Fitters look at cables through openings in a vehicle's flat deck. Each opening needs a lid that people can step on.

- The opening is 270 × 360 mm with 20 mm corner radii. A ledge 26 mm wide runs round it, 6 mm below the deck's surface.
- The ledge has six M6 threads: at 121 mm to each side of the long centre line, level with the middle and 150 mm either way.
- Nothing may stand above the deck, where loads are set down.
- Moving parts come within 12 mm of the ledge's level from below.
- One person's foot: 1 kN in the middle.
- It must lift out by gloved hand, without a special tool.
- Dry hall; 120 lids a year.

With 6 mm above the ledge and moving parts just below, there is no room for ribs or a handle. A flat 6 mm plate of S355 fills the recess exactly.

It measures 267 × 357 mm, so 1.5 mm stays free all round and paint doesn't jam it. Six countersunk holes keep the M6 heads flush.

Two M6 threads through the plate take screws as grips, one toward each end. They lie on the long centre line, 85 mm from the middle, and leave a solid strip 164 mm wide where a foot is likely to press. Across the 218 mm between the ledges that strip sees 1 kN × 218/4 mm/0.984 cm³ = 55 N/mm².

The open threads let a little dust through, which is acceptable in a dry hall. Slots of 100 × 30 mm for a gloved hand would also let whole fingers through, and parts move within 12 mm of the lid's underside: such a lid could cost someone a finger. Once the lid is unscrewed, an ordinary M6 × 40 cap screw, turned a few threads into each by hand, is grip enough for its 4.5 kg. Both screws come out again when the lid is back in place, as nothing may stand above the deck. Laser cutting makes only the outline; the six screw holes are drilled and countersunk, and the two for the grips drilled and tapped.

The part in FreeCAD (millimetres):

```python
"""Hatch cover."""

import FreeCAD as App
import Part
from FreeCAD import Vector

HATCH = (270, 360)
HATCH_R = 20
HATCH_T = 6
HATCH_PITCH = (242, 150)
HATCH_GRIP_Y = 85  # two M6 threads, for cap screws as grips; a slot would let fingers through
CLEAR = {3: 3.4, 4: 4.5, 5: 5.5, 6: 6.6, 8: 9, 10: 11, 12: 13.5, 14: 15.5, 16: 17.5, 20: 22, 24: 26}  # ISO 273 medium
SUNK_HEAD = {4: (8.96, 2.5), 5: (11.2, 3), 6: (13.44, 4), 12: (26.88, 8), 16: (33.6, 10), 20: (40.3, 12)}  # ISO 10642: head, key


def at_height(points, z):
    return [Vector(x, y, z) for x, y in points]


HATCH_SCREWS = [(i * HATCH_PITCH[0] / 2, j * HATCH_PITCH[1]) for i in (1, -1) for j in (1, 0, -1)]

width, length = HATCH[0] - 3, HATCH[1] - 3
cover = Part.makeBox(width, length, HATCH_T, Vector(-width / 2, -length / 2, 0))
corners = [e for e in cover.Edges if e.BoundBox.ZLength > HATCH_T / 2]
cover = cover.makeFillet(HATCH_R - 1.5, corners)

down = Vector(0, 0, -1)
head_r = SUNK_HEAD[6][0] / 2
for p in at_height(HATCH_SCREWS, HATCH_T):
    cover = cover.cut(Part.makeCylinder(CLEAR[6] / 2, HATCH_T, p, down))
    cover = cover.cut(Part.makeCone(head_r, 0, head_r, p, down))  # 90 degree countersink
for p in at_height([(0, HATCH_GRIP_Y), (0, -HATCH_GRIP_Y)], HATCH_T):
    cover = cover.cut(Part.makeCylinder(6 / 2, HATCH_T, p, down))

result = cover
Part.show(result)
```
